This floor member joins the central cage of a towed underwater vehicle to its starboard lower rail, and the vehicle stands on it when ashore. Measure from the vehicle's centreline, at the height of the floor tubes' axes. The keel tube's axis is at 273.7 mm and runs 7° inward going aft; the lower rail's is at 885 mm and runs fore and aft. An upright post rises from each crossing. All are 50 mm tubes in stainless 316. At 335 mm a cart cradle, 12.7 mm thick with a 52 mm round seat, supports it from below with 2.8 kN; allow double when the crane sets down. Two angle rails lie on top, 25 mm above the axis, between 507 and 717 mm, and bring up to 0.5 kN. Sea water to 2,000 m. Make one a year.

The cradle's seat and the rails on top both call for a 50 mm tube. Taken as a beam between keel tube and lower rail, it bends with 5.6 kN × 61.3 × 550 / 611.3 = 309 N m on landing. In a 3 mm wall that is 63 MPa, against a yield of 205 MPa. Bending alone would allow 2 mm; the third millimetre is against dents from the narrow cradle.

Stainless 316 welds to its neighbours. The tube is sawn 593 mm long, 9 mm short of each neighbour's axis, because the ears of a full notch between equal tubes would run out to nothing. Each end is notched twice: right through for the tube that runs past, and from above for the post.

Two 8 mm holes through both walls, 90 mm from the sawn ends, flood and drain it. The inner one lies clear of the cradle.

CAD program (build123d, mm):

```python
"""Starboard outrigger C. The finished piece has its origin on the keel tube's axis, 273.7 mm from the vehicle's centreline; x runs outboard, y toward the nose and z up."""

import math
from typing import NamedTuple
from build123d import *

PORT, STARBOARD = -1, 1
SIDES = (PORT, STARBOARD)
X, Y, Z = Vector(1, 0, 0), Vector(0, 1, 0), Vector(0, 0, 1)
TUBE, BRACE, STAY = 50, 40, 25  # tube diameters
WALL = {TUBE: 3, BRACE: 2, STAY: 2}
LIGHT_WALL, POST_WALL, BEARER_WALL = 2, 2.5, 3  # the tubes that a snag hardly loads; the posts, lower rails and side guards; the braces that carry battery, sonar and spheres
TOP_WALL, LIFT_WALL = 6, 8  # the top rails and the rest tube; the beam under the lifting eye
NOSE_WALL, FLOOR_FRONT_WALL = 8, 6  # what meets a snag: the lower nose bar, nose posts and bow sill, and the floor's first cross tube
OUTRIGGER_WALLS = (WALL[TUBE], LIGHT_WALL, WALL[TUBE], LIGHT_WALL)  # the first and third stations lie in the cart's cradles
TOW_BEAM_D, TOW_BEAM_WALL = 70, 10  # the top rails just close its bore
BEND_R = 100
EAR = 9  # a notched end is sawn this far short of the axis of the tube that it meets
OVERHANG = 30  # a capped end runs this far past its last joint
DRAIN, DRAIN_AT = 8, 90  # flood and drain holes through both walls, near the ends of each tube and under each post
LOW_DRAIN_AT, SKID_DRAIN_AT, BEAM_DRAINS = 28, 60, (200, 60)  # close to the foot of a sloping tube; where the lifting beam is least bent
LOW_Z, MID_Z, TOP_Z = 485, 1100, 1480  # lower, guard and top rails
NOSE_Z, NOSE_Y = 655, 605  # lower nose bar, at x = 0
NOSE_TOP_X, NOSE_TOP_Y = 380, 550
STATIONS = (1000, 1780, 2630, 3560)
BOW_X, AUX_X, STERN_X, STERN_Z = 755, 2460, 3920, 560
TOP_JOINT_X, JOINT_DRAIN_AT = 2760, 30  # behind the tow lugs each top rail goes on in light tube, butt-welded
GUARD_Y = 885
TAPER = 7  # the central cage narrows aft by this angle a side
KINK = 50  # a rail bends this far from a post
BOW_POST_Y = 425
BOW_BAR_X, BOW_BAR_Y, BOW_BAR_Z = 555, 303, 1615
STAY_Z, STAY_INSET = (620, 860), 12  # long stays: heights of their ends, and offset at the after post
STERN_STAY_DROP, STERN_STAY_Y = 40, 110
BEARER_Z = 565  # cross bearers of the side bays
FIN_RAIL_X, FIN_POST_Z = (STATIONS[2] + 35, STATIONS[3] - 35), 955
SLEEVE_D = 12
LIFT = Vector(2220, -85, 1642)
DRAWBAR_WALL = 4
LOW = (Align.CENTER, Align.CENTER, Align.MIN)


def sin(angle):
    return math.sin(math.radians(angle))


def cos(angle):
    return math.cos(math.radians(angle))


def tan(angle):
    return math.tan(math.radians(angle))


def polar(r, angle, z=0):
    return Vector(r * cos(angle), r * sin(angle), z)


def at(origin, z=Z, x=None):
    """The place of a piece whose z axis points along z."""
    return Plane(Vector(origin), x_dir=x, z_dir=z).location


class Bore(NamedTuple):
    """One cut of a round tool: a twist drill, a flat-bottomed cutter, a tap or a reamer."""

    at: Vector
    way: Vector
    d: float
    depth: float
    tool: str = "drill"
    blind: bool = False
    pitch: float = 0
    sink: float = 0

    @property
    def core(self):
        return round(self.d - self.pitch + 1e-6, 1)

    @property
    def drilled(self):
        return self.depth + 3 * self.pitch


def cut_holes(bores):
    """Takes the holes out of the piece that is being built."""
    for b in bores:
        with Locations(at(b.at, b.way)):
            Cylinder(b.d / 2, b.depth, align=LOW, mode=Mode.SUBTRACT)
            if b.blind and b.tool == "tap":
                Cylinder(b.core / 2, b.drilled, align=LOW, mode=Mode.SUBTRACT)
            if b.sink:
                Cone(b.sink / 2, b.d / 2, (b.sink - b.d) / 2, align=LOW, mode=Mode.SUBTRACT)


class Tube(NamedTuple):
    """A tube from node to node, with its notches and holes, all in the frame of what it is welded into."""

    nodes: tuple
    d: float
    up: Vector
    cuts: tuple = ()
    short: tuple = (EAR, EAR)
    own_wall: float = 0  # where it is not the usual one
    drains: tuple = (DRAIN_AT, DRAIN_AT)
    drain_way: Vector = Z
    floods: bool = True  # a tube that stays ashore is only vented, from below

    @property
    def wall(self):
        return self.own_wall or WALL.get(self.d, DRAWBAR_WALL)

    @property
    def plane(self):
        along = (self.nodes[1] - self.nodes[0]).normalized()
        return Plane(self.nodes[0], x_dir=along, z_dir=self.up - along * self.up.dot(along))

    @property
    def place(self):
        return self.plane.location

    @property
    def path(self):
        """The centre line's corners in the piece's own frame, from one sawn end to the other."""
        p = [self.plane.to_local_coords(n) for n in self.nodes]
        return [p[0] + X * self.short[0], *p[1:-1], p[-1] + (p[-2] - p[-1]).normalized() * self.short[1]]

    @property
    def bores(self):
        plane, p = self.plane, self.path
        own = [b._replace(at=plane.to_local_coords(b.at), way=plane.to_local_coords(plane.origin + b.way)) for b in self.cuts]
        for end, inner, run in zip((p[0], p[-1]), (p[1], p[-2]), self.drains):
            along = (inner - end).normalized()
            up = (self.drain_way - along * along.dot(self.drain_way)).normalized()
            own.append(Bore(end + along * run - up * (self.d / 2 + 1), up, DRAIN, self.d + 2 if self.floods else self.d / 2))
        return own


NOTCH_REACH = 70


def saddle(node, way, d=TUBE):
    """The notch for a tube that runs on through the node."""
    way = way.normalized()
    return Bore(node - way * NOTCH_REACH, way, d, 2 * NOTCH_REACH, "flat")


def corner(node, way, d=TUBE):
    """The notch for a tube that ends at the node and leaves it along way."""
    way = way.normalized()
    return Bore(node + way * NOTCH_REACH, -way, d, NOTCH_REACH, "flat", True)


def weep(foot, way=Z):
    """Through the tube on which a post stands, so that both run dry."""
    way = way.normalized()
    return Bore(foot - way * (TUBE / 2 + 1), way, DRAIN, TUBE + 2)


def cage(x, side, z):
    """A point in a side of the central cage."""
    return Vector(x, side * (NOSE_TOP_Y - (x - NOSE_TOP_X) * tan(TAPER)), z)


def guard(x, side, z):
    """A point in a side guard, which flares from the nose to the second station."""
    return Vector(x, side * min(GUARD_Y, NOSE_Y + (GUARD_Y - NOSE_Y) * x / (STATIONS[1] - KINK)), z)


def cage_way(side):
    return polar(1, -side * TAPER)


def guard_way(x, side):
    return guard(x + 1, side, 0) - guard(x, side, 0)


def nose(side, z):
    """A point on a raked nose post."""
    foot, head = Vector(0, side * NOSE_Y, NOSE_Z), Vector(NOSE_TOP_X, side * NOSE_TOP_Y, TOP_Z)
    return foot + (head - foot) * ((z - NOSE_Z) / (TOP_Z - NOSE_Z))


def rake(side):
    return nose(side, TOP_Z) - nose(side, NOSE_Z)


def runner(side):
    """The way of a lower rail from the nose down to the floor."""
    return guard(STATIONS[0] - KINK, side, LOW_Z) - nose(side, NOSE_Z)


def on_runner(x, side):
    return nose(side, NOSE_Z) + runner(side) * (x / runner(side).X)


def cross_hole(centre, side):
    return Bore(centre + Y * side * (TUBE / 2 + 1), -Y * side, SLEEVE_D, TUBE + 2)


def lower_rail(side):
    start = nose(side, NOSE_Z)
    nodes = (start, start + runner(side), guard(STATIONS[1] - KINK, side, LOW_Z), guard(STATIONS[3] + KINK, side, LOW_Z), guard(STERN_X, side, STERN_Z), Vector(STERN_X, 0, STERN_Z))
    return Tube(nodes, TUBE, Z, (saddle(start, Y), corner(start, rake(side)), *(weep(guard(x, side, LOW_Z)) for x in STATIONS)), (EAR, 0), POST_WALL)


def guard_rail(side):
    nodes = (nose(side, MID_Z), *(guard(x, side, MID_Z) for x in (STATIONS[0] - KINK, STATIONS[1] - KINK, STERN_X)), Vector(STERN_X, 0, MID_Z))
    return Tube(nodes, TUBE, Z, (saddle(nodes[0], rake(side)), *(cross_hole(guard(x, side, MID_Z), side) for x in FIN_RAIL_X)), (EAR, 0), POST_WALL)


def top_rail(side):
    start = nose(side, TOP_Z)
    return Tube((start, cage(TOP_JOINT_X, side, TOP_Z)), TUBE, Z, (saddle(start, Y), corner(start, -rake(side))), (EAR, 0), TOP_WALL, (DRAIN_AT, JOINT_DRAIN_AT))


def stern_top_rail(side):
    return Tube((cage(TOP_JOINT_X, side, TOP_Z), cage(STATIONS[3], side, TOP_Z)), TUBE, Z, (), (0, -OVERHANG), LIGHT_WALL)


def keel_tube(side):
    return Tube((cage(STATIONS[0], side, LOW_Z), cage(STATIONS[3], side, LOW_Z)), TUBE, Z, tuple(weep(cage(x, side, LOW_Z)) for x in (*STATIONS, AUX_X)), (-OVERHANG, -OVERHANG))


def nose_bar(z):
    weeps = tuple(weep(nose(side, z), rake(side)) for side in SIDES if z == NOSE_Z)
    return Tube((nose(PORT, z), nose(STARBOARD, z)), TUBE, Z, weeps, (-OVERHANG, -OVERHANG), NOSE_WALL if z == NOSE_Z else LIGHT_WALL)


def nose_post(side):
    nodes = (nose(side, NOSE_Z), nose(side, TOP_Z))
    return Tube(nodes, TUBE, Y * side, tuple(saddle(n, Y) for n in nodes), own_wall=NOSE_WALL)


def upright(foot, top_z, way, holes=(), wall=0):
    """A post between two level tubes that both run along way."""
    nodes = (foot, Vector(foot.X, foot.Y, top_z))
    return Tube(nodes, TUBE, way, (*(saddle(n, way) for n in nodes), *holes), own_wall=wall)


def cage_post(x, side):
    return upright(cage(x, side, LOW_Z), TOP_Z, -cage_way(side), wall=POST_WALL)


def guard_post(x, side):
    return upright(guard(x, side, LOW_Z), MID_Z, -guard_way(x, side), wall=POST_WALL)


def fin_post(x, side):
    return upright(guard(x, side, LOW_Z), MID_Z, -X, [cross_hole(guard(x, side, FIN_POST_Z), side)], POST_WALL)


def bow_post(side):
    return upright(Vector(BOW_X, side * BOW_POST_Y, on_runner(BOW_X, side).Z), TOP_Z, Y * side, wall=POST_WALL)


def cage_cross(x, z, wall=LIGHT_WALL):
    """Across the cage; the floor's tube is the top's, turned over."""
    posts = Z if z == LOW_Z else -Z
    nodes = [cage(x, side, z) for side in SIDES]
    cuts = [saddle(n, cage_way(side)) for n, side in zip(nodes, SIDES)] + [corner(n, posts) for n in nodes if x != BOW_X]
    return Tube(tuple(nodes if z == LOW_Z else nodes[::-1]), TUBE, posts, tuple(cuts), own_wall=wall)


def bow_sill():
    cuts = [saddle(on_runner(BOW_X, side), runner(side)) for side in SIDES] + [weep(bow_post(side).nodes[0]) for side in SIDES]
    return Tube(tuple(on_runner(BOW_X, side) for side in SIDES), TUBE, Z, tuple(cuts), own_wall=NOSE_WALL)


SKID = (Vector(0, 0, NOSE_Z), Vector(BOW_X, 0, on_runner(BOW_X, PORT).Z), Vector(STATIONS[0], 0, LOW_Z))


def skid(fore, aft):  # a third runner, down the middle: it shares a snag between nose bar, sill and floor
    return Tube((fore, aft), TUBE, Z, (saddle(fore, Y), saddle(aft, Y)), drains=(SKID_DRAIN_AT, SKID_DRAIN_AT))


def lifting_beam():  # carries the lifting eye, and keeps the tow beam from twisting
    fore, aft = (Vector(x, LIFT.Y, TOP_Z) for x in (STATIONS[1], AUX_X))
    return Tube((fore, aft), TUBE, Z, (saddle(fore, Y, TOW_BEAM_D), saddle(aft, Y)), (TUBE / 2 + 1, EAR), LIFT_WALL, BEAM_DRAINS)


def outrigger(x, side):
    inner, outer = cage(x, side, LOW_Z), guard(x, side, LOW_Z)
    return Tube((inner, outer), TUBE, Z, (saddle(inner, cage_way(side)), corner(inner, Z), saddle(outer, guard_way(x, side)), corner(outer, Z)), own_wall=OUTRIGGER_WALLS[STATIONS.index(x)])


def diagonal(x, side):
    upper, lower = cage(x, side, TOP_Z), guard(x, side, MID_Z)
    return Tube((upper, lower), BRACE, Z, (saddle(upper, cage_way(side)), corner(upper, -Z), saddle(lower, X)), drains=(DRAIN_AT, LOW_DRAIN_AT))


def between_posts(a, b):
    return Tube((a, b), BRACE, Z, (saddle(a, Z), saddle(b, Z)), own_wall=BEARER_WALL)


def cross_bearer(x, side):
    return between_posts(cage(x, side, BEARER_Z), guard(x, side, BEARER_Z))


def sphere_rail(side):
    return between_posts(cage(STATIONS[2], side, MID_Z), cage(STATIONS[3], side, MID_Z))


def long_stay(side):
    front, post = Vector(BOW_X, side * BOW_POST_Y, STAY_Z[0]), cage(AUX_X, side, STAY_Z[1])
    return Tube((front, post - Y * side * STAY_INSET), STAY, Z, (saddle(front, Z), saddle(post, Z)), drains=(LOW_DRAIN_AT, DRAIN_AT))


def stern_stay(side):
    upper, lower = cage(STATIONS[3], side, TOP_Z - STERN_STAY_DROP), Vector(STERN_X, side * STERN_STAY_Y, MID_Z)
    return Tube((upper, lower), BRACE, Z, (saddle(upper, Z), saddle(lower, Y)), drains=(DRAIN_AT, LOW_DRAIN_AT))


def bow_leg(side):
    foot, head = Vector(BOW_X, side * BOW_POST_Y, TOP_Z), Vector(BOW_BAR_X, side * BOW_BAR_Y, BOW_BAR_Z)
    return Tube((foot, head), BRACE, Y * side, (saddle(foot, Y), saddle(head, Y, BRACE)), drains=(LOW_DRAIN_AT, DRAIN_AT), drain_way=Y)


def bow_bar():
    return Tube(tuple(bow_leg(side).nodes[1] for side in SIDES), BRACE, Z, (), (-OVERHANG, -OVERHANG))


TUBES = {
    **{f"{hand} lower rail": [lower_rail(side)] for hand, side in (("Port", PORT), ("Starboard", STARBOARD))},
    **{f"{hand} guard rail": [guard_rail(side)] for hand, side in (("Port", PORT), ("Starboard", STARBOARD))},
    **{f"{hand} top rail": [top_rail(side)] for hand, side in (("Port", PORT), ("Starboard", STARBOARD))},
    **{f"{hand} long stay": [long_stay(side)] for hand, side in (("Port", PORT), ("Starboard", STARBOARD))},
    **{f"{hand} stern stay": [stern_stay(side)] for hand, side in (("Port", PORT), ("Starboard", STARBOARD))},
    **{f"{hand} outrigger {k}": [outrigger(x, side)] for hand, side in (("Port", PORT), ("Starboard", STARBOARD)) for k, x in zip("ABCD", STATIONS)},
    **{f"{hand} diagonal {k}": [diagonal(x, side)] for hand, side in (("Port", PORT), ("Starboard", STARBOARD)) for k, x in zip("BC", STATIONS[1:])},
    "Cross tube A": [cage_cross(STATIONS[0], LOW_Z, FLOOR_FRONT_WALL)],
    "Cross tube B": [cage_cross(STATIONS[1], LOW_Z)],
    **{f"Cross tube {k}": [cage_cross(x, z) for z in (LOW_Z, TOP_Z)] for k, x in zip("CD", STATIONS[2:])},
    "Roof tube": [cage_cross(STATIONS[0], TOP_Z)],
    "Tow beam": [cage_cross(STATIONS[1], TOP_Z, TOW_BEAM_WALL)._replace(d=TOW_BEAM_D)],  # carries the shear bolt's lugs
    **{f"Cross bearer {k}": [cross_bearer(x, side) for side in SIDES] for k, x in zip("BC", STATIONS[1:])},
    "Keel tube": [keel_tube(side) for side in SIDES],
    "Cage post": [cage_post(x, side) for side in SIDES for x in (*STATIONS, AUX_X)],
    "Guard post": [guard_post(x, side) for side in SIDES for x in STATIONS[:2]],
    "Fin post": [fin_post(x, side) for side in SIDES for x in STATIONS[2:]],
    "Rest tube": [cage_cross(AUX_X, TOP_Z, TOP_WALL)],
    "Lifting beam": [lifting_beam()],
    "Sphere rail": [sphere_rail(side) for side in SIDES],
    "Bow sill": [bow_sill()],
    "Bow lintel": [cage_cross(BOW_X, TOP_Z)],
    "Bow post": [bow_post(side) for side in SIDES],
    "Bow leg": [bow_leg(side) for side in SIDES],
    "Bow bar": [bow_bar()],
    "Lower nose bar": [nose_bar(NOSE_Z)],
    "Upper nose bar": [nose_bar(TOP_Z)],
    "Nose post": [nose_post(side) for side in SIDES],
    "Stern top rail": [stern_top_rail(side) for side in SIDES],
    "Nose skid": [skid(*SKID[:2])],
    "Floor skid": [skid(*SKID[1:])],
}
tube = TUBES["Starboard outrigger C"][0]

path = tube.path
with BuildPart() as piece:
    with BuildSketch(Plane.YZ.offset(path[0].X)):
        Circle(tube.d / 2)
        Circle(tube.d / 2 - tube.wall, mode=Mode.SUBTRACT)
    if len(path) == 2:
        extrude(amount=path[1].X - path[0].X)
    else:
        with BuildLine():
            FilletPolyline(*path, radius=BEND_R)
        sweep()
    cut_holes(tube.bores)

result = piece.part
```
